On top of a driverless truck's post, a floor plate 156 mm wide and 8 mm thick carries a navigation lidar and two cameras, which need a cover against knocks and dust. Taking the lidar's axis and the plate's underside as datum, the lidar's box reaches 108 mm up and its 70 mm round head goes on through the cover, with a light ring from 123 mm that must stay visible; the cameras look out at the front and rear, tilted 35° down, with lens centres 56 and 36 mm up. The plate runs from 95 mm ahead to 99 mm behind, and has two M4 threads in each side edge, 4 mm up, 65 mm ahead and 70 mm behind; 300 covers a year are needed.

Both ends must stay open for the cameras, so the hood is a saddle: one blank of 2 mm DC01, which bends tightly without cracking, with two sides and two short lips folded down from the top.

The sides fit over the plate's edges, which makes the hood 160 mm wide. They hang 3 mm below the plate to cover the joint, and widen downwards to about 222 mm to shield the cameras from the side. The lips come down 32 mm and end about 26 mm above the front lens's centre, clear of its downward view. They are narrower than the top, so the bends never meet at a corner.

The top stands 115 mm up: its inside clears the lidar's box by 5 mm, and its outside stays 8 mm below the light ring. A 76 mm hole leaves 3 mm round the lidar's head.

Four M4 screws in the sides release the whole hood upwards. The piece is tumbled, as hands hold it by its edges, and powder-coated.

CAD program (build123d, mm):

```python
"""Head hood.

Drawn in the truck's coordinates: the lidar's axis stands at x = 0, y = -285, the floor plate's underside lies at z = 1935, and the front faces -y.
"""

from build123d import *

SIDES = (1, -1)
HEAD_Z, HEAD_TOP_Z, HEAD_W, HEAD_FLOOR_T, HOOD_T = 1935, 2050, 160, 8, 2
HOOD_YS, HOOD_SCREW_YS = (-362, -203), (-350, -215)
LIDAR_Y = -285
LIDAR_D = 70
CLEARANCE = {3: 3.4, 4: 4.5, 5: 5.5, 6: 6.6, 8: 9, 10: 11, 12: 13.5, 16: 17.5}
X = Vector(1, 0, 0)
Z = Vector(0, 0, 1)
CUT, KEEP = Mode.SUBTRACT, Mode.INTERSECT
STANDING = (Align.CENTER, Align.CENTER, Align.MIN)
HANGING = (Align.CENTER, Align.CENTER, Align.MAX)


def facing(point, way):
    return Location(Plane(point, z_dir=way))


def rod(d, start, way, length, mode=Mode.ADD):
    with Locations(facing(start, way)):
        Cylinder(d / 2, length, align=STANDING, mode=mode)


def outline(points, radius=0):
    """A polygon with round corners; a third number gives a corner its own radius."""
    face = Face(Wire.make_polygon([p[:2] for p in points]))
    for p in points:
        if r := p[2] if len(p) > 2 else radius:
            face = face.fillet_2d(r, [face.vertices().sort_by_distance((*p[:2], 0))[0]])
    return face if face.normal_at().Z > 0 else -face


def strip(points, t, r):
    """The section of a sheet of thickness t, left of the line through the points, bent with inner radius r."""
    line = [Vector(p) for p in points]
    ways = [(b - a).normalized() for a, b in zip(line, line[1:])]
    near, far = [], []
    for point, before, after in zip(line, [ways[0], *ways], [*ways, ways[-1]]):
        turn = before.cross(after).Z
        moved = point + Z.cross(before + after) * t / (1 + before.dot(after))
        radii = (0, 0) if abs(turn) < 1e-9 else (r + t, r) if turn > 0 else (r, r + t)
        near.append((point.X, point.Y, radii[0]))
        far.append((moved.X, moved.Y, radii[1]))
    return outline(near + far[::-1])


def bores(places, d, start, depth):
    with Locations(*(place * Pos(0, 0, -start) for place in places)):
        Cylinder(d / 2, depth, align=HANGING, mode=CUT)


def clear(places, m, depth, start=0):
    bores(places, CLEARANCE[m], start - 1, depth + 2)


HOOD_SEATS = [facing((s * HEAD_W / 2, y, HEAD_Z + HEAD_FLOOR_T / 2), s * X) for s in SIDES for y in HOOD_SCREW_YS]

front, rear = HOOD_YS
top, low, bend = HEAD_TOP_Z, HEAD_Z - 3, 2 * HOOD_T
with BuildPart() as part:
    with BuildSketch(Plane.XZ.offset(150)):
        add(strip([(HEAD_W / 2, low), (HEAD_W / 2, top), (-HEAD_W / 2, top), (-HEAD_W / 2, low)], HOOD_T, HOOD_T))
    extrude(amount=260)
    with BuildSketch(Plane.YZ):
        add(outline([(front, top + 1), (front, top - 8), (front - 33, low + 32, 12), (front - 5, low, 8), (rear + 12, low, 8), (rear + 34, low + 26, 12), (rear, top - 8), (rear, top + 1)]))
    extrude(amount=HEAD_W, both=True, mode=KEEP)
    with BuildSketch(Plane.YZ):
        add(strip([(rear + 16, top - 32), (rear + 6, top), (front - 6, top), (front - 16, top - 32)], HOOD_T, HOOD_T))
    extrude(amount=HEAD_W / 2 - bend - 2, both=True)
    rod(LIDAR_D + 6, (0, LIDAR_Y, top), -Z, HOOD_T, CUT)
    clear(HOOD_SEATS, 4, HOOD_T)

result = part.part
```
